Most of the electrics of a robot's cabinet are to be wired on a bench and put in as one unit through a door opening 352 x 430 mm. Design the carrier, 200 a year. Datum: its centre, x right, y up.

- Five M5 standoffs, 10 mm high, at (±155, 10), (±155, −195) and (35, 195).
- Three drives at x = −130, −65, 0 and a controller at x = 105: M4 at y = 31 and 193.
- Power supply: M4 at x = −152.5 and −11.5, y = −45.
- Line filter: M4 at x = 118, y = −188.5 and −101.5.
- DIN rail: M4 at x = −142 and 72, y = −150.
- Relay board: M3 standoffs at x = 11, 76, 141, y = −85 and 15.

Equipment weighs 6.3 kg and stands up to 150 mm out. The panel must be earthed, and the cases should earth through it.

Everything is fitted from the front, and once inside nobody can hold a nut behind the panel. So every device hole is a thread in the panel itself, and that sets the thickness: 4 mm of S235 gives an M4 screw nearly six turns. It also carries 6.3 kg on five standoffs without a folded rim, so the plate stays flat and needs no bending.

At 330 x 410 mm it passes the door opening with about 10 mm to spare on each side. The five standoff holes are 5.5 mm clear holes.

Paint would insulate the cases, so the panel is zinc-plated and conducts wherever bare metal touches it. An extra M4 thread at (155, −110), near the edge, takes the earth wire.

The outline and all holes are laser-cut in one set-up, which keeps the patterns true to one another. The threads are tapped afterwards.

CAD program (CadQuery, mm):

```python
"""Mounting panel."""

import cadquery as cq


def pair(half, middle=0):
    return (middle - half, middle + half)


def seats(xs, ys):
    """A pattern of hole mouths or screw seats."""
    return [(x, y) for x in xs for y in ys]


CLEAR = {3: 3.4, 4: 4.5, 5: 5.5, 6: 6.6, 8: 9, 16: 17.5}
STRAP = 4
BOARD_RIM = 5
RELAY_BOARD = (140, 110)
PANEL_EARTH = [(155, -110)]
PANEL_SIZE = (330, 410)
PANEL_SCREWS = seats(pair(155), (-195, 10)) + [(35, 195)]
EAR_L = 12
SERVO_DRIVE_SIZE, CONTROLLER_SIZE, SUPPLY_SIZE, FILTER_SIZE = (55, 150, 150), (105, 150, 60), (97, 129, 30), (50, 75, 40)
SERVO_DRIVES = seats((-130, -65, 0), (112,))
CONTROLLER, LINE_FILTER = (105, 112), (118, -145)
SUPPLY, RELAYS = (-82, -45), (76, -35)
DIN_RAIL = (-35, -150)
DIN_SCREWS = seats(pair(107, DIN_RAIL[0]), (DIN_RAIL[1],))


def ear_screws(size, place):
    return seats((place[0],), pair((size[1] + EAR_L) / 2, place[1]))


def board_holes(size, place):
    xs = pair(size[0] / 2 - BOARD_RIM, place[0]) + (place[0],) * (size[0] > 120)
    return seats(xs, pair(size[1] / 2 - BOARD_RIM, place[1]))


ears = [screw for drive in SERVO_DRIVES for screw in ear_screws(SERVO_DRIVE_SIZE, drive)]
ears += ear_screws(CONTROLLER_SIZE, CONTROLLER) + ear_screws(FILTER_SIZE, LINE_FILTER)
# The supply lies on its side, with its ears along x
ears += seats(pair((SUPPLY_SIZE[1] + EAR_L) / 2, SUPPLY[0]), (SUPPLY[1],))

panel = (
    cq.Workplane("XY")
    .rect(*PANEL_SIZE)
    .extrude(-STRAP)
    .edges("|Z")
    .fillet(5)
    .pushPoints(PANEL_SCREWS)
    .hole(CLEAR[5])
    .pushPoints(ears + DIN_SCREWS)
    .hole(4)
    .pushPoints(board_holes(RELAY_BOARD, RELAYS))
    .hole(3)
    .pushPoints(PANEL_EARTH)
    .hole(4)
)

result = panel
```
